Supply cables run for 7.3 m along the outside of a runway beam and need something to lie in. Five bracket bars, 60 mm wide and 1820 mm apart, stand out 245 mm from the beam's side. A strip 8 mm thick runs along that side, from 83 mm above the brackets upward. On top, each has two M6 threads, 15 mm either side of its middle and 105 mm from its free end. The cables weigh up to 10 kg/m. Two bundles, each about 67 mm thick, pass up and down 80 mm apart through the bottom of the run, around 250 mm from its first bracket. The hall is dusty but dry. Forty lengths a year cover ten machines.

Four equal lengths of 1820 mm meet over the brackets, so each of the three inner brackets carries two ends. One 6.6 mm hole, 15 mm from each end, meets its thread.

The section is a folded U, 210 mm wide and 100 mm high in 3 mm sheet. It leaves 35 mm to the beam, or 27 mm at the strip, and holds the cables without a lid. A window of 140 by 260 mm with 30 mm corners, centred 250 mm from one end, passes both bundles with room to spare. Every length has it, though only the first needs it, so there is one part to cut and stock. The cables hang over the window's edge in the first length and lie across it in the others, and on a bare cut edge they can chafe through to live cores. So before they are laid, every window gets 0.75 m of rubber edging for 3 mm sheet, 3 m a machine; the 134 by 254 mm or so that this leaves still passes both bundles, which take 67 by 147 mm.

The window removes two thirds of the floor, but the sides carry the load: about 52 Nm there, with the tray's own weight, gives 4 MPa. Galvanised DX51D needs no paint after laser cutting and folding.

The model, in OpenSCAD:

```openscad
/* Cable tray. */

$fn = 96;

eps = 0.01;

CLEAR = 6.6;  // M6
TRAY = [210, 100];
TRAY_T = 3;
TRAY_L = 1820;
TRAY_SCREW = 15;
TRAY_WINDOW = [0, 250, 140, 260, 30];  // rubber edging goes round it before the cables are laid

// A rectangle standing on y = 0, its two lower corners rounded.
module trough(w, h, r) {
    hull() {
        for (x = [-1, 1] * (w / 2 - r))
            translate([x, r]) circle(r);
        translate([-w / 2, r]) square([w, h - r]);
    }
}

// A folded U, open toward +y, its underside on y = 0.
module channel(size, t, length, radius = 3) {
    linear_extrude(length)
        difference() {
            trough(size[0], size[1], radius + t);
            translate([0, t]) trough(size[0] - 2 * t, size[1] - t + eps, radius);
        }
}

module window(w, h, radius) {
    offset(r = radius)
        square([w - 2 * radius, h - 2 * radius], center = true);
}

difference() {
    channel(TRAY, TRAY_T, TRAY_L, 4);

    for (z = [TRAY_SCREW, TRAY_L - TRAY_SCREW])
        translate([0, -eps, z]) rotate([-90, 0, 0])
            cylinder(d = CLEAR, h = TRAY_T + 2 * eps);

    translate([TRAY_WINDOW[0], -eps, TRAY_WINDOW[1]]) rotate([-90, 0, 0])
        linear_extrude(TRAY_T + 2 * eps)
            window(TRAY_WINDOW[2], TRAY_WINDOW[3], TRAY_WINDOW[4]);
}
```
